- Sits on the rear end of a fan motor's stator, keeps the coils off the steel and carries the driver board.
- Datum: the stack's rear face, on the axis; mm.
- Stack: 12 high, four teeth 3 wide at 0, 90, 180 and 270°, yoke radius 6.5, slots out to radius 11.6 with 1.8 mouths. Pegs 1 across and 0.25 high stand on the teeth at radius 8.5.
- A second insulator lines the slots from the front, up to mid-height.
- A tube 11 across passes through the centre.
- The pole shoes end at radius 12.4 to 13.1. Round them turns the rotor's magnet ring, 13.5 in inner radius, which reaches 2.5 above the face.
- Coils rise to 4.2 above the face and leave lanes 2.2 wide between them.
- Board: front face 5.0 above, soldered to four 0.8 pins at radius 7.3, at 45, 135, 225 and 315°. Two pins take the winding's ends, in 1.5 of free length under the board.
- 12 V, warm air, UL 94 V-0; 100,000 a year.

Thin walls decide the material: PA6 V0 fills them and is tough enough for pins to be pressed in. It is injection moulded.

The slot liners reach 5.7 mm down, just short of mid-height, so the two insulators can't meet and hold each other off the stack. Their walls taper from 0.73 to 0.61 mm. The 0.6 mm left between the liners relies on the wire's enamel, which is acceptable at 12 V.

The end plate is 0.9 mm thick, with 0.3 mm recesses over the stack's pegs. Cheeks 3.3 mm high hold the coils in at the outside and open at the lanes for the needle. A sleeve round the tube rises to 5.0 mm, and the board lies on it.

Four posts, 2.2 mm across, stand in the lanes and end 1.5 mm below the board. Their 0.71 mm holes grip the 0.8 mm pins over 2.8 mm.

The part in FreeCAD (millimetres):

```python
"""Insulator. The rear one: the board lies on its sleeve, and is soldered to four terminals, two of which take the winding's ends."""

from math import cos, radians, sin, tan
import FreeCAD as App
import Part
from FreeCAD import Vector

DRAFT = 0.6
TUBE_Z = 9.5
STACK_Z = TUBE_Z
LAMINATIONS = 24
LAMINATION_T = 0.5
INTERLOCK_R = 8.5
INTERLOCK_D = 1
INTERLOCK_H = 0.25
POLES = 4
SHOE_R = 11.6
YOKE_R = 6.5
TOOTH_W = 3
SLOT_MOUTH = 1.8
SLOT_CORNER = 0.3
LINER, END_PLATE, SLEEVE_R = 0.75, 0.9, (5.7, 6.5)
COIL_T = 3.3
COIL_GAP = 2.2
TERMINAL_R = 7.3
TERMINAL_L = 6.3
TERMINAL_HOLE = 0.71
TERMINAL_GRIP = 2.8
WRAP = 1.5
BOARD_Z = 26.5
STACK_END = STACK_Z + LAMINATIONS * LAMINATION_T
COIL_R = (YOKE_R + LINER, SHOE_R - LINER)
TERMINAL_Z, WINDING_ANGLES, ANCHOR_ANGLES = BOARD_Z - WRAP - TERMINAL_GRIP, (225, 315), (45, 135)
TERMINALS = [(TERMINAL_R, angle) for angle in WINDING_ANGLES + ANCHOR_ANGLES]


def rise(length, angle=DRAFT):
    return length * tan(radians(angle))


def polar(r, angle, z=0):
    return Vector(r * cos(radians(angle)), r * sin(radians(angle)), z)


def turn(shape, angle):
    return shape.rotated(Vector(0, 0, 0), Vector(0, 0, 1), angle)


def around(shape):
    """One copy of the shape for each pole."""
    return [turn(shape, i * 360 / POLES) for i in range(POLES)]


def drafted_ring(inner, outer, z, height, lean):
    """A ring about Z, whose walls both lean into it towards the top."""
    base = Vector(0, 0, z)
    return Part.makeCone(outer, outer - lean, height, base).cut(
        Part.makeCone(inner, inner + lean, height, base)
    )


def shoe_gap(bottom_w, top_w, z, height):
    """The gap between two pole shoes, as a solid that lies along X."""
    x = SHOE_R - 3
    corners = [
        Vector(x, -bottom_w / 2, z),
        Vector(x, bottom_w / 2, z),
        Vector(x, top_w / 2, z + height),
        Vector(x, -top_w / 2, z + height),
    ]
    return Part.Face(Part.makePolygon(corners + corners[:1])).extrude(Vector(6, 0, 0))


def stator_plate(outer_r, bore_r, grow, height):
    """Yoke, teeth and pole shoes, grown into the slots by grow."""
    shoes = Part.makeCylinder(outer_r, height).cut(Part.makeCylinder(SHOE_R - grow, height))
    for gap in around(shoe_gap(SLOT_MOUTH, SLOT_MOUTH, 0, height)):
        shoes = shoes.cut(gap)
    shoes = turn(shoes, 45)
    width = TOOTH_W + 2 * grow
    teeth = Part.makeBox(2 * SHOE_R, width, height, Vector(-SHOE_R, -width / 2, 0))
    yoke = Part.makeCylinder(YOKE_R + grow, height)
    plate = shoes.multiFuse([teeth, turn(teeth, 90), yoke])
    return plate.cut(Part.makeCylinder(bore_r, height)).removeSplitter()


def slot_outline(inset, z):
    """One slot between two teeth, made smaller all round by inset."""
    side = TOOTH_W / 2 + inset
    base = Vector(0, 0, z)
    slot = (
        Part.makeCylinder(SHOE_R - inset, 1, base)
        .cut(Part.makeCylinder(YOKE_R + inset, 1, base))
        .common(Part.makeBox(SHOE_R - side, SHOE_R - side, 1, Vector(side, side, z)))
    )
    if inset < SLOT_CORNER:
        upright = [edge for edge in slot.Edges if edge.BoundBox.ZLength > 0.5]
        slot = slot.makeFillet(SLOT_CORNER, upright)
    return min(slot.Faces, key=lambda face: face.CenterOfMass.z).OuterWire


def insulator_sleeve(top):
    (inner, outer), lean = SLEEVE_R, rise(top)
    return drafted_ring(inner, outer, END_PLATE, top - END_PLATE, lean)


def insulator_form(sleeve_top):
    """Lies on an end of the stack at z = 0 and lines the slots to its middle."""
    depth = (STACK_END - STACK_Z) / 2 - 0.3
    outside, inside = [
        Part.makeLoft([slot_outline(root, 0), slot_outline(tip, -depth)], True)
        for root, tip in ((0.02, 0.02 + rise(depth)), (LINER, LINER - rise(depth)))
    ]
    mouth = turn(shoe_gap(SLOT_MOUTH + 2 * rise(depth), SLOT_MOUTH, -depth, depth), 45)
    liner = outside.cut(inside).cut(mouth)

    insulator = stator_plate(SHOE_R + 0.6, SLEEVE_R[0], LINER, END_PLATE)
    insulator = insulator.multiFuse(around(liner))
    # Cheeks for the coils
    lean = rise(COIL_T)
    cheeks = drafted_ring(COIL_R[1], SHOE_R, END_PLATE, COIL_T, lean)
    for gap in around(shoe_gap(2 * COIL_GAP, 2 * (COIL_GAP + lean), END_PLATE, COIL_T)):
        cheeks = cheeks.cut(gap)
    insulator = insulator.multiFuse(turn(cheeks, 45).Solids)
    return insulator.fuse(insulator_sleeve(sleeve_top))


insulator = insulator_form(BOARD_Z - STACK_END)
post_h = BOARD_Z - STACK_END - WRAP
posts = [
    # The seam of each cone faces the sleeve
    turn(Part.makeCone(COIL_GAP / 2, COIL_GAP / 2 - rise(post_h), post_h, Vector(-r, 0, 0)), angle + 180)
    for r, angle in TERMINALS
]
insulator = insulator.multiFuse(posts)
for r, angle in TERMINALS:
    insulator = insulator.cut(
        Part.makeCylinder(TERMINAL_HOLE / 2, TERMINAL_L, polar(r, angle, TERMINAL_Z - STACK_END))
    )
# Room for the last sheet's pegs
for peg in around(Part.makeCylinder(INTERLOCK_D / 2 + 0.15, INTERLOCK_H + 0.05, Vector(INTERLOCK_R, 0, 0))):
    insulator = insulator.cut(peg)

result = insulator.removeSplitter()
Part.show(result)
```
